- Holds a ball plunger behind a sliding sheet-metal bolt, so that the bolt stays up or down where the hand leaves it.
- Datum: front face of the 5 mm mechanism plate, which has a 7 mm hole for the post.
- Sliding bolt: its back runs 84 mm in front of the plate. It has two 4.5 mm holes, 25 mm apart, for the ball.
- Plunger: a bought press-in type with a body 8 mm in diameter and 8 mm long, behind a collar 8.5 mm wide and 1 mm thick. The ball is 6.5 mm and pushes with 14 to 24 N. The collar's face must stand 0.5 mm behind the bolt.
- A switch's case stands 8 mm from the post's axis, over the first 30 mm from the plate.
- Dry indoor air; hand operation only.
- Yearly need: 800.

The plunger has to sit far out from its plate and hardly give way when the ball is pushed out of its hole.

- **Side force.** A 6.5 mm ball in a 4.5 mm hole touches its edge at 44°. At 24 N the sliding bolt therefore pushes sideways with 24 × tan 44° = 23 N.
- **Thickness.** At 12 mm the post bends only 0.02 mm at its end, and passes the switch with 2 mm to spare. The weakest section is the 7 mm tail: 23 × 84 / 33.7 = 57 MPa.
- **Length.** It is 82.5 mm to the plate. The plunger's 1 mm collar rests on the end and brings its face to 83.5 mm.
- **Bore.** It is reamed to 8 mm for the press fit, and 9 mm deep, so the body can't touch the bottom before the collar seats.
- **Fixing.** The tail is riveted over behind the plate. C10C is soft enough for that.

The post is turned from 12 mm bar and zinc plated.

The part in CadQuery (millimetres):

```python
"""Detent post."""

import cadquery as cq

PLATE = 5
POST_END = 7
POST_D = 12
DETENT_FACE = -83.5
DETENT_D = 8
DETENT_LONG = 9


def steps(start, *lands, edge=0.5):
    """A stepped round piece along y from start, each land (diameter, where it ends), with both ends chamfered."""
    rim = [(d / 2, at) for (d, end), begin in zip(lands, [start, *[land[1] for land in lands]]) for at in (begin, end)]
    (first, _), (last, end) = rim[0], rim[-1]
    profile = [
        (0, start),
        (first - edge, start),
        (first, start + edge),
        *rim[1:-1],
        (last, end - edge),
        (last - edge, end),
        (0, end),
    ]
    return cq.Workplane("XY").polyline(profile).close().revolve(360, (0, 0), (0, 1))


face = DETENT_FACE + 1
detent = cq.Workplane("XZ", origin=(0, face, 0)).circle(DETENT_D / 2).extrude(-DETENT_LONG)

result = steps(face, (POST_D, 0), (POST_END, PLATE), (10, PLATE + 1.2)).cut(detent)
```
